A ball-shaped robot has to roll upright after a pet tips it, and needs about 60 g as low as it can lie. Three equal plates, stacked on the lower shell's floor, shall provide it: 150,000 a year.

Datum is the floor's top face under the ball's centre; x sideways, y back.

- Two bosses at (±14, −1), 5.3 mm across at the floor and 7.5 mm high, take 2.2 mm screws with 8 mm washer heads. The heads must clamp the stack, not the bosses.
- Wheel wells: walls at |x| 23.2, as far back as y 4.8.
- Gears: radius 9, axis at y −18, height 11.2, |x| 16.2 to 22.8.
- Bearing supports: |x| 10.3 to 14.4, y −22.6 to −13.4.
- Screw bosses, 8.1 mm across, at (±11.5, −29.5).
- Charging contacts: from y 7.5 back.

Steel is dense enough here and far cheaper than tungsten, and lead has no place in a home product. Flat plates of DC01 are pierced and blanked in one stroke, then tumbled and zinc plated against damp floors.

The outline is a T. Its bar, 45 mm wide, fills the space between the wheel wells behind the gears, with 0.7 mm to spare at each side. Its stem, 19 mm wide, runs forward between the bearing supports.

Each plate is 2.66 mm thick, so three make 7.98 mm. They stand 0.5 mm above the bosses, and the washer heads press on steel. The 5.5 mm holes clear the bosses by 0.1 mm all round, and the heads overlap them by 1.25 mm.

About 947 mm² × 2.66 mm × 7.85 g/cm³ is 19.8 g a plate, 59 g in all. Corners are rounded to 2 mm.

The model, in OpenSCAD:

```openscad
// Ballast plate.

$fn = 96;

BALLAST_OUTLINE = [[9.5, -25.5], [9.5, -8.5], [22.5, -8.5], [22.5, 6.5]];  // on the floor between the wheels, to right the ball and for their grip
BALLAST_T = 2.66;
BALLAST_CORNER = 2;
BALLAST_HOLE_D = 5.5;
BALLAST_SCREWS = [[14, -1], [-14, -1]];

eps = 0.01;

// An outline from its +x half.
function mirrored(half) =
    concat(half, [for (i = [len(half) - 1 : -1 : 0]) [-half[i][0], half[i][1]]]);

// Rounds the outer and the inner corners of an outline.
module rounded(r) {
    offset(r = -r)
        offset(r = 2 * r)
            offset(delta = -r)
                children();
}

module plate() {
    difference() {
        linear_extrude(height = BALLAST_T)
            rounded(BALLAST_CORNER)
                polygon(mirrored(BALLAST_OUTLINE));
        for (p = BALLAST_SCREWS)
            translate([p[0], p[1], -eps])
                cylinder(d = BALLAST_HOLE_D, h = BALLAST_T + 2 * eps);
    }
}

plate();
```
